A gripper hangs below and behind an air cylinder on a tilting arm. A pair of ribs carries it from a sloping plate above. Datum: cylinder axis (x = 0, positive to the rear) and the cylinder's seat (z = 0).

For each rib:
- Above: the plate's underside falls 50° to the rear through x 51.4, z −14.3, where it has a slot 9.2 × 3.2 mm.
- Below: a level 3 mm plate, top face at z −77, from x 72 to 90.5, with a slot 9.2 × 3.2 mm at x 82.5.
- Both joints are permanent.
- Load: 75 N upward at x −25, in the rib's plane, when the head jams.
- Keep clear: the moving cup rod at x below 15; the gripper, whose top is at z −76, as far back as x 66.
- Dry air, crumbs, daily wiping.
- 20 ribs a year.

The load lies in the rib's own plane, so a flat plate on edge is stiff where it matters. It is 3 mm stainless 304, laser cut, which suits welding at both ends.

The upper part is a band 15.6 mm deep that lies along the sloping plate. It then turns down into a foot 18 mm wide, from x 72 to 90, behind the gripper. Tabs of 9 mm, as deep as the plates are thick, locate it in both slots and end flush.

The weak place is the band, just before it turns down. The jam acts 103 mm in front of its middle there, so it sees 75 × 0.103 = 7.7 N m. Without help from the sloping plate, which ends close by, its modulus is 3 × 15.6²/6 = 122 mm³, which gives about 63 MPa, under a third of what the steel yields at. The foot sees 75 × 0.106 = 8 N m, but its modulus is 3 × 18²/6 = 162 mm³, which gives about 50 MPa. Three corners are rounded, at 3 and 5 mm. A 5 mm hole lies above the foot, where the rib is wider.

The model, in CadQuery:

```python
"""Hanger rib."""

import math
import cadquery as cq

PLATE = 3
WEB_AT = (41, 0.5)
WEB_ANGLE = -50
RIB_X = (72, 90)
RIB_FROM = -4
RIB_KNEE = -63
RIB_TAB = 9
RIB_HOLE = (80, -61, 5)
RIB_WEB_TAB, RIB_FOOT_TAB = 18, 82.5  # the middles of the rib's tabs: along the web, and in x
UPPER_AT = (49.5, 0, -99)
ANGLE_Z = (-12, 22)


def along(start, angle, length, aside=0):
    """The point so far from start in that direction, and so far to the left of it."""
    c, s = math.cos(math.radians(angle)), math.sin(math.radians(angle))
    return start[0] + length * c - aside * s, start[1] + length * s + aside * c


def tan(angle):
    return math.tan(math.radians(angle))


def outline(*corners):
    """A plate with this outline; a third number rounds its corner."""
    plate = cq.Workplane("XZ").polyline([c[:2] for c in corners]).close().extrude(PLATE / 2, both=True)
    for x, z, radius in [c for c in corners if len(c) == 3]:
        plate = plate.edges(cq.selectors.NearestToPointSelector((x, 0, z))).fillet(radius)
    return plate


foot, top = UPPER_AT[2] + ANGLE_Z[1], along(WEB_AT, WEB_ANGLE, RIB_FROM, -PLATE / 2)
elbow = (RIB_X[1], top[1] + (RIB_X[1] - top[0]) * tan(WEB_ANGLE))
width = (top[0] - RIB_X[0]) * math.sin(math.radians(-WEB_ANGLE)) + (top[1] - RIB_KNEE) * math.cos(math.radians(WEB_ANGLE))

web_tab = (
    cq.Workplane("XZ")
    .transformed(offset=(*along(WEB_AT, WEB_ANGLE, RIB_WEB_TAB, -PLATE / 2), 0), rotate=(0, 0, WEB_ANGLE))
    .rect(RIB_TAB, 2 * PLATE)
    .extrude(PLATE / 2, both=True)
)
foot_tab = cq.Workplane("XZ").center(RIB_FOOT_TAB, foot).rect(RIB_TAB, 2 * PLATE).extrude(PLATE / 2, both=True)
hole = cq.Workplane("XZ").center(*RIB_HOLE[:2]).circle(RIB_HOLE[2] / 2).extrude(PLATE, both=True)

result = (
    outline(top, (*along(top, WEB_ANGLE, 0, -width), 3), (RIB_X[0], RIB_KNEE, 3), (RIB_X[0], foot), (RIB_X[1], foot), (*elbow, 5))
    .union(web_tab)
    .union(foot_tab)
    .cut(hole)
)
```
